Each end of a sander's motor is closed by this part, which also carries a shaft bearing. Heights are outward from the end of the motor shell; angles are anticlockwise from the right, seen from outside.

- Shell: 117 mm outside, 104 mm bore, free for 5 mm of depth. A 3 mm pin stands out 4 mm at radius 55.2, 270 degrees.
- Bearing: 17 x 40 x 12 mm, stopped at height 8. One end adds a 1.9 mm wave washer.
- Four M4 tie rods at radius 46, from 45 degrees.
- Attachments sit at height 12, on three M6 screws at radius 36, from 90 degrees.
- One attachment has a locating ring, radii 51.9 to 54.6, reaching 1.7 mm below that height, and at 45 degrees a tooth 13.6 mm long reaching 3.7 mm below.
- Loads: 50 N along the shaft; 12 Nm about it from the attachment.
- 40,000 a year, two per machine.

The bearing must run true to the shell, so its seat, the spigot and the shoulder are turned in one chucking. Apart from the drilled and tapped holes, the rest can stay as cast, which suits aluminium A380 and a die at 40,000 a year.

The spigot is 103.94 mm across and 4 mm long. The bearing's housing has a 4 mm wall and is 15 mm long, enough for bearing and wave washer. The web is 3 mm thick and has six ribs.

12 Nm on three screws at 36 mm is 111 N each. Three bosses on the inside give each M6 screw up to 15 mm of thread.

A groove 2 mm deep centres the ring with about 0.2 mm of play and leaves 0.3 mm under it, so the ring can't hold the attachment off its screws. A notch 14 mm wide and 4 mm deep takes the tooth. The thick rim is cored from the motor's side to even out the wall, and stays solid only round the pin.

The model, in FreeCAD:

```python
"""End shield."""

import math

import FreeCAD as App
import Part
from FreeCAD import Vector

WALL = 3
M4_HOLE = 4.5
MOTOR_D, SHIELD_L = 117, 12
SHELL_BORE = 104
SPIGOT_L = 4
SHIELD_SEAT = 8
DOWEL, DOWEL_D, DOWEL_OUT = (0, -55.2), 3, 4  # a spring pin keeps each shield upright on the shell
SEAT_R = (51.5, 55)
SEAT_DEPTH = 2
TOOTH_ANGLE = 135
TOOTH_NOTCH = (14, 4)
TIES = (46, 45, 360, 4)  # radius, start angle, sweep, count
MOUNTS = (36, 90, 360, 3)
MOUNT_THREAD = 6
MOTOR_BEARING = (17, 24.4, 40, 12)

ORIGIN, X, Z = Vector(0, 0, 0), Vector(1, 0, 0), Vector(0, 0, 1)


def lean(length, angle):
    return length * math.tan(math.radians(angle))


def turned(*profile, angle=360):
    """The solid that a half section of (radius, z) sweeps about Z; a third number rounds that corner."""
    points = [Vector(corner[0], 0, corner[1]) for corner in profile]
    corners = []  # start, middle and end of each corner's arc
    for i, corner in enumerate(profile):
        point = points[i]
        if len(corner) == 2:
            corners.append((point, point, point))
            continue
        radius = corner[2]
        before = (points[i - 1] - point).normalize()
        after = (points[(i + 1) % len(points)] - point).normalize()
        half_angle = before.getAngle(after) / 2
        setback = radius / math.tan(half_angle)
        inward = (before + after).normalize()
        middle = point + inward * (radius / math.sin(half_angle) - radius)
        corners.append((point + before * setback, middle, point + after * setback))

    edges = []
    for i, (start, middle, end) in enumerate(corners):
        if len(profile[i]) == 3:
            edges.append(Part.Arc(start, middle, end).toShape())
        edges.append(Part.LineSegment(end, corners[(i + 1) % len(corners)][0]).toShape())
    return Part.Face(Part.Wire(edges)).revolve(ORIGIN, Z, angle)


def tapered_block(length, width, depth, taper):
    """A block centred on Z that narrows from z = 0 down to -depth."""
    x, y, inset = length / 2, width / 2, lean(depth, taper)
    block = Part.makeWedge(-x, 0, -y, -y + inset, -x + inset, x, depth, y, y - inset, x - inset)
    return block.rotated(ORIGIN, X, -90)


def polar_array(shape, radius, start, sweep, count):
    """Copies of a shape spaced evenly over a full turn about Z."""
    moved = shape.translated(Vector(radius, 0, 0))
    return [moved.rotated(ORIGIN, Z, start + i * sweep / count) for i in range(count)]


SPIGOT_D, HOUSING_END = SHELL_BORE - 0.06, -7

r, spigot, seat = MOTOR_D / 2, SPIGOT_D / 2, MOTOR_BEARING[2] / 2
(inner, outer), floor = SEAT_R, SHIELD_L - SEAT_DEPTH

shield = turned(
    (14, SHIELD_SEAT), (seat, SHIELD_SEAT), (seat, HOUSING_END), (24, HOUSING_END), (24.6, SHIELD_L - WALL, 1),
    (48.6, SHIELD_L - WALL, 1), (49.2, -SPIGOT_L), (spigot, -SPIGOT_L), (spigot, 0), (r, 0), (r, 0.01), (r - 0.3, SHIELD_L),
    (outer - 0.2, SHIELD_L), (outer - 0.3, floor), (inner + 0.2, floor), (inner + 0.1, SHIELD_L), (14.3, SHIELD_L),
)

# the rim is cored from the motor's side, except at the dowel
core_r, core_w, core_h, core_start, core_sweep = 54.5, 3, 5, 276, 348
half, top = core_w / 2, core_w / 2 - lean(core_h, 4)
core = turned((core_r - half, 0), (core_r + half, 0), (core_r + top, core_h, 0.6), (core_r - top, core_h, 0.6), angle=core_sweep)
core_end = turned((0, 0), (half, 0), (top, core_h, 0.6), (0, core_h), angle=180)
core = core.multiFuse([
    core_end.rotated(ORIGIN, Z, 180).translated(Vector(core_r, 0, 0)),
    core_end.translated(Vector(core_r, 0, 0)).rotated(ORIGIN, Z, core_sweep),
]).removeSplitter()
shield = shield.cut(core.rotated(ORIGIN, Z, core_start))

# notch for the attachment's tooth; TOOTH_ANGLE is as seen from the motor's side
notch = tapered_block(r + 2 - (inner - 0.3), TOOTH_NOTCH[0], TOOTH_NOTCH[1], 3)
notch = notch.translated(Vector((inner - 0.3 + r + 2) / 2, 0, SHIELD_L))
shield = shield.cut(notch.rotated(ORIGIN, Z, 180 - TOOTH_ANGLE))

# bosses and ribs behind the web
web = Vector(0, 0, SHIELD_L - WALL)
boss = Part.makeCone(6, 6 - lean(12, 2), 12, web, Vector(0, 0, -1))
rib = tapered_block(27, 2.8, 7, 2.5).translated(web)
bosses = polar_array(boss, *MOUNTS)
ribs = polar_array(rib, 36.5, 0, 360, 6)
shield = shield.multiFuse(bosses + ribs).removeSplitter()

# tie and mounting holes
bottom, depth = Vector(0, 0, HOUSING_END), SHIELD_L - HOUSING_END
tie_hole = Part.makeCylinder(M4_HOLE / 2, depth, bottom)
mount_hole = Part.makeCylinder(MOUNT_THREAD / 2, depth, bottom)
for hole in polar_array(tie_hole, *TIES) + polar_array(mount_hole, *MOUNTS):
    shield = shield.cut(hole)

# dowel hole, with the drill's point
dowel_r, dowel_depth = (DOWEL_D + 0.1) / 2, DOWEL_OUT + 2
drill = turned((0, -0.7), (dowel_r, -0.7), (dowel_r, dowel_depth - 0.6 * dowel_r), (0, dowel_depth))
shield = shield.cut(drill.translated(Vector(*DOWEL, 0)))

result = shield.removeSplitter()
Part.show(result)
```
